We need the piece that carries one fore-and-aft thruster beside an underwater vehicle's welded aluminium frame. Datum: the thruster's axis, which is level.

- Thruster: a 268 mm round body behind a 330 mm flange. The flange's back has four M10 threads on a 300 mm circle, at 20 and 55 degrees above and below the inboard direction. On the same circle, screw heads 13 mm across stand out at 0, 90, 180 and 270 degrees.
- Frame: a rail's flat top lies 255 mm below the axis, from 155 to 235 mm inboard. A cross beam spans 180 to 260 mm above the axis, from 155 mm inboard. Its face is in one plane with the flange's back.

Thrust is up to 1.8 kN either way. An M8 earth strap must be screwed on. It lives in sea water. Two a year, one for each side of the vehicle.

The flange's back and the beam's face share a plane, so one flat plate can lie on both and needs no fold. I laser-cut it from 12 mm 5052-H32, which welds to the frame and stands sea water, then drill it.

A 272 mm opening clears the thruster's body by 2 mm all round. The outboard side stays open, so the plate cradles the body and the thruster can be offered up from outside. Four 11 mm holes take the M10 screws. An 18 mm slot on the centreline clears the screw head at 0 degrees; the plate ends short of those at 90 and 270.

The plate reaches 255 mm up and down. It stands on the rail and laps the beam by 75 mm for its weld. Being the same above and below the axis, it fits both sides of the vehicle. An M8 thread 215 mm inboard takes the earth strap. The foot's weld is only as long as the rail is wide, 80 mm, so I want a pull test at full thrust.

The model, in CadQuery:

```python
"""Surge bracket."""

from math import cos, radians, sin
import cadquery as cq

CLEARANCE = {4: 4.5, 5: 5.5, 6: 6.6, 8: 9, 10: 11, 12: 13, 16: 17.5, 20: 22}
BOX = 80
PLATE = 12
GUARD_X = 870
MID_Z = 655
MID_TOP = MID_Z + BOX / 2
SURGE_AT = (1065, -614, 950)
DUCT_BOLTS = 300
STATOR_RING = 268
BRACKET_ANGLES = (-55, -20, 20, 55)
BRACKET_EARTH = (215, 0)


def spot(radius, angle):
    return radius * cos(radians(angle)), radius * sin(radians(angle))


def thruster_bracket(half, corner):
    """A plate that cradles a thruster's round body. It is drawn lying flat: z is the thruster's axis, which is level on the vehicle, x points inboard and y up."""
    slot = DUCT_BOLTS / 2 + 9
    return (
        cq.Workplane("XY")
        .polyline([*half, *[(x, -y) for x, y in reversed(half)]])
        .close()
        .extrude(PLATE)
        .edges("|Z")
        .edges("not >X")
        .fillet(corner)
        .faces(">Z")
        .workplane(origin=(0, 0, PLATE))
        .circle((STATOR_RING + 4) / 2)
        .cutThruAll()
        .moveTo(slot / 2, 0)
        .rect(slot, 18)  # room for the screw head at 0 degrees
        .cutThruAll()
        .pushPoints([spot(DUCT_BOLTS / 2, a) for a in BRACKET_ANGLES])
        .hole(CLEARANCE[10])
        .pushPoints([BRACKET_EARTH])
        .hole(8)
    )


high, root = SURGE_AT[2] - MID_TOP, SURGE_AT[0] - GUARD_X + BOX / 2

result = thruster_bracket([(root + 50, high), (root - 95, high), (62, 150)], 6)
```
